Takes 50 A continuously from a clamped wire down to a soldered copper frame in a relay.

- Datum: heat sink face (z), relay centre line (y), the terminal's own centre line (x).
- Frame: top z 5.03, y 3.6 to 18.4. In the outer poles its edge is only 5.0 from the centre line. A soldered chip and lead occupy it up to y 14.
- Ceramic under the frame ends at y 21.8; the earthed plate lies beyond, top z 3.2. All this is under gel.
- Nut: top z 22.4, axis y 27.75, for a 4.17 mm screw with a 9.6 mm square washer.
- After soldering, a plastic housing is lowered over the terminal. Its opening ends at y 22.2, and its stall for the wire is 12.3 wide and free to y 33.3.
- The board's edge is at y 18.8.
- Wire up to 4.05 mm, tightened to 2.2 N·m.
- 180,000 a year.

At 50 A the section comes first: copper strip of 12 x 1.2 mm gives 50/14.4 = 3.5 A/mm², and 12 mm fills the stall's floor. The strip is stamped and tinned.

Below z 8 the foot narrows to 10 mm. At full width it would hang 1 mm over the frame's edge in the outer poles and shorten the insulating rim. It carries 4.2 A/mm²; beside the screw hole it is at most 5.6. The foot starts at y 15, 1 mm clear of the chip, and has 3.4 x 10 mm on the frame.

The riser's outer face is at y 22.0, so the housing just passes. That works only while the pad is upright, because the finished pad reaches y 32.8. The foot is therefore bent in the die, and the pad is folded onto the nut once the housing is on. The screw hole is a slot, 5.2 x 4.6 mm, whose length takes up height errors of about 0.5 mm either way.

The model, in CadQuery:

```python
"""Power terminal. Foot, riser and screw pad: 14.4 mm2 of copper for 50 A. It is soldered with the pad upright and folded over its nut later,
so that the slot takes up all errors in height."""

import cadquery as cq

ROW_Y = 27.75
TERMINAL_Z = 23.6  # the face that a wire lies on
PLATE_T = 3.2
INSULATOR_T = 0.63
PAD_T = 1.2
TERMINAL_W, TERMINAL_T, TERMINAL_HOLE, TERMINAL_SLOT = 12, 1.2, 4.6, 5.2
FOOT_W, FOOT_Y, FOOT_TOP, RISER_Y, TERMINAL_END_Y = 10, 15, 8, 21.4, 32.8
PAD_Z = PLATE_T + INSULATOR_T
CHIP_Z = PAD_Z + PAD_T
DECK_Z = TERMINAL_Z - TERMINAL_T
TERMINAL_PATH = [(y, z + TERMINAL_T / 2) for y, z in [(FOOT_Y, CHIP_Z), (RISER_Y, CHIP_Z), (RISER_Y, DECK_Z), (TERMINAL_END_Y, DECK_Z)]]


def bent_strip(path, t, w):
    """A strip, w wide along x, bent along path with an inside radius of one thickness."""
    middle = cq.Wire.makePolygon([cq.Vector(0, *point) for point in path]).fillet(1.5 * t)
    return cq.Workplane("XZ", origin=(0, *path[0])).rect(w, t).sweep(middle)


foot_sides = (
    cq.Workplane("XY")
    .rarray(FOOT_W + TERMINAL_W, 1, 2, 1)
    .rect(TERMINAL_W, 2 * ROW_Y)
    .extrude(FOOT_TOP)
)
slot = (
    cq.Workplane("XY", origin=(0, ROW_Y, DECK_Z - TERMINAL_T / 2))
    .slot2D(TERMINAL_SLOT, TERMINAL_HOLE, 90)
    .extrude(2 * TERMINAL_T)
)
terminal = bent_strip(TERMINAL_PATH, TERMINAL_T, TERMINAL_W).cut(foot_sides).cut(slot)

result = terminal
```
